Twelve loose leads, a bundle about 15 mm across, rise through the hollow input shaft of a robot's first axis. The shaft has a 21 mm bore and turns at up to 3,750 rpm, so a guard that turns only with the robot's shoulder must keep the leads off it. Measured down from the top of a boss in the aluminium shoulder, there is a 26 mm H7 bore from 0 to 4.5, a recess 36 mm across from 4.5 to 7, and then the shaft with its bearing, from 7 to 83. Below the shaft there is free room. A slit rubber grommet, wrapped round the leads, is pressed 10 mm deep into the guard's upper end and holds them there. The guard goes in from below, before the bearing, and must never drop out; 150 a year.

Between the leads and the spinning bore there is little room, so the guard is a thin tube: 18 mm bore, 20 mm outside. That leaves 0.5 mm all round to the shaft. The leads fill 44 % of the bore (112 of 254 mm²), so below the grommet they can slide and twist.

It is turned from stainless steel 303, which keeps a 1 mm wall stiff over the length and needs no coating inside. The tube is 88 mm long and ends 5 mm below the shaft, so no lead can touch the shaft's rim.

At the top a 26.04 mm spigot, 4.5 long, is pressed into the shoulder. Under it a 34 mm flange, 2 thick, seats against the recess and holds the tube square. The bearing then closes the recess with 0.5 mm to spare, so the sleeve stays in even if the press fit lets go, though it would then rub on the bearing's inner ring. The bore's upper edge has a 1 mm chamfer to ease the grommet in, which then keeps the leads off that edge.

CAD program (build123d, mm):

```python
"""J1 cable sleeve."""

import math
from build123d import *

LEAD = 0.5
PRESS = 0.04
BEARING = {"688": (8, 16, 5), "698": (8, 19, 6), "6901": (12, 24, 6), "6002": (15, 32, 9), "6804": (20, 32, 7), "6806": (30, 42, 7), "6808": (40, 52, 7)}
J1_BRIM = 232
J1_SLEEVE, J1_SLEEVE_END, J1_SLEEVE_TOP = (18, 20, 26, 34), 158, 246  # bore, outside, spigot, flange
SLEEVE_FLANGE, SLEEVE_RELIEF = 2, 2.5
J4_BRIM = 83
J4_SLEEVE, J4_SLEEVE_END = (11.4, 13.2, 18, 25), 22  # bore, outside, spigot, flange
FORE_WALL = 12.5


def polygon(points, plane=Plane.XY, radius=0):
    with BuildSketch(plane) as sketch:
        area = sum(a[0] * b[1] - b[0] * a[1] for a, b in zip(points, points[1:] + points[:1]))
        Polygon(*(points if area > 0 else points[::-1]), align=None)
        if radius:
            fillet(sketch.vertices(), radius)
    return sketch.sketch


def chamfered(profile):
    """Corners (r, z) or (r, z, chamfer) of a turned outline, as plain points."""
    points = []
    for before, corner, after in zip(profile[-1:] + profile[:-1], profile, profile[1:] + profile[:1]):
        for other in (before, after) if len(corner) > 2 else ():
            share = corner[2] / math.dist(corner[:2], other[:2])
            points.append((corner[0] + (other[0] - corner[0]) * share, corner[1] + (other[1] - corner[1]) * share))
        points += [corner] if len(corner) == 2 else []
    return points


def turned(profile, plane=Plane.XY):
    with BuildPart() as part:
        revolve(polygon(chamfered(profile), Plane.XZ), Axis.Z)
    return part.part if plane is Plane.XY else plane.location * part.part


def cut(*patterns):
    """Cuts hole patterns out of the piece that is being built."""
    for holes in patterns:
        r, (core, deep) = holes.d / 2, holes.drilled
        wall = [(r + LEAD, 0), (r, -LEAD)] if holes.kind in ("seat", "ream") else [(r, holes.above)]
        point = (0, -deep - core / 2 * math.tan(math.radians(20)))
        floor = {"blind": [(core / 2, -holes.depth), (core / 2, -deep), point], "dowel": [point]}.get(holes.kind, [(0, -holes.depth)])
        tool = turned([(0, holes.above), *wall, (r, -holes.depth), *floor])
        add([place * tool for place in holes.places()], mode=Mode.SUBTRACT)


def lathe_piece(profile, *patterns):
    with BuildPart() as part:
        add(turned(profile))
        cut(*patterns)
    return part.part


def sleeve_profile(sizes, length, head):
    """Its spigot is pressed into the turning link; its flange holds it square, and is shut in behind the bearing."""
    bore, outside, spigot, flange = (d / 2 for d in sizes)
    back = -head - SLEEVE_FLANGE
    return [(bore, -length, 0.3), (outside, -length), (outside, back), (flange, back), (flange, -head), (spigot + PRESS / 2, -head), (spigot + PRESS / 2, 0, LEAD), (bore, 0, 1)]


SLEEVE = {"J1": sleeve_profile(J1_SLEEVE, J1_SLEEVE_TOP - J1_SLEEVE_END, J1_SLEEVE_TOP - J1_BRIM - BEARING["6806"][2] - SLEEVE_RELIEF),
          "J4": sleeve_profile(J4_SLEEVE, J4_BRIM + FORE_WALL - J4_SLEEVE_END, FORE_WALL - BEARING["6804"][2] - SLEEVE_RELIEF)}
joint = "J1"

result = lathe_piece(SLEEVE[joint])
```
